A spring inside a robot's arm helps to hold the arm up. Its drawbar hangs on a fixed pin, which is the part I'd like you to design.

The pin stands in an aluminium boss. From the boss's face, our datum, a 24 mm bore goes 45 mm deep, and its floor has a hole through which an M8 screw reaches 10 mm into the bore. The drawbar's eye runs from 0.3 to 26.3 mm in front of the face on a drawn-cup needle bearing, 25 x 32 x 26, which has no inner ring. Nothing may stand more than 33 mm in front of the face.

The pull reaches 11.7 kN. As the arm swings from one side to the other, its direction turns through some 194°, so the pin is bent both ways. The eye mustn't wander off. 200 a year.

The needles run straight on the pin, so the journal must be hard and ground: 25 mm across, in 16MnCr5, case-hardened. The core stays tough, which suits a pin that is bent both ways.

The pull acts 13.3 mm in front of the boss. 11.7 kN × 13.3 mm = 156 N m, and in the 24 mm shank at the face that gives about 115 MPa, reversed. That is modest for this steel.

The seat is 0.04 mm over its bore and uses the full 45 mm, so the aluminium sees the load over a long grip. A press fit alone could creep out under a pull that keeps turning, so the pin's tail has an M8 thread, 14 mm deep, for the screw through the floor. The tail is left soft for it.

In front, a 36 mm head keeps the eye on. The journal is 26.6 mm long, which leaves the eye 0.3 mm at each side. The head ends 30 mm from the face.

The model, in CadQuery:

```python
"""Crank pin."""

import math
import cadquery as cq

PITCH = 1.25
DRILL_POINT = 140
LEAD_IN = 0.5
PRESS = 0.04

EYE_WIDE = 26
CRANK_SEAT, CRANK_JOURNAL = (24, 45), 25
CRANK_THREAD = (8, 14)

seat_d, seat_length = CRANK_SEAT
seat = (
    cq.Workplane("XY", origin=(0, 0, -seat_length))
    .circle((seat_d + PRESS) / 2)
    .extrude(seat_length)
    .faces("<Z")
    .chamfer(LEAD_IN)
)
journal = cq.Workplane("XY").circle(CRANK_JOURNAL / 2).extrude(EYE_WIDE + 0.6)
head = (
    cq.Workplane("XY", origin=(0, 0, EYE_WIDE + 0.6))
    .circle(36 / 2)
    .extrude(4 - 0.6)
    .edges("%CIRCLE")
    .chamfer(LEAD_IN)
)

# Diameter and depth of the drill that goes first.
thread_d, thread_depth = CRANK_THREAD
drill_d = round(thread_d - PITCH + 0.01, 1)
drill_depth = thread_depth + 3 * PITCH
drill_tip = drill_d / 2 / math.tan(math.radians(DRILL_POINT / 2))

thread = (
    cq.Workplane("XZ", origin=(0, 0, -seat_length))
    .polyline([
        (0, 0),
        (thread_d / 2, 0),
        (thread_d / 2, thread_depth),
        (drill_d / 2, thread_depth),
        (drill_d / 2, drill_depth),
        (0, drill_depth + drill_tip),
    ])
    .close()
    .revolve(360, (0, 0, 0), (0, 1, 0))
)

result = seat.union(journal).union(head).cut(thread)
```
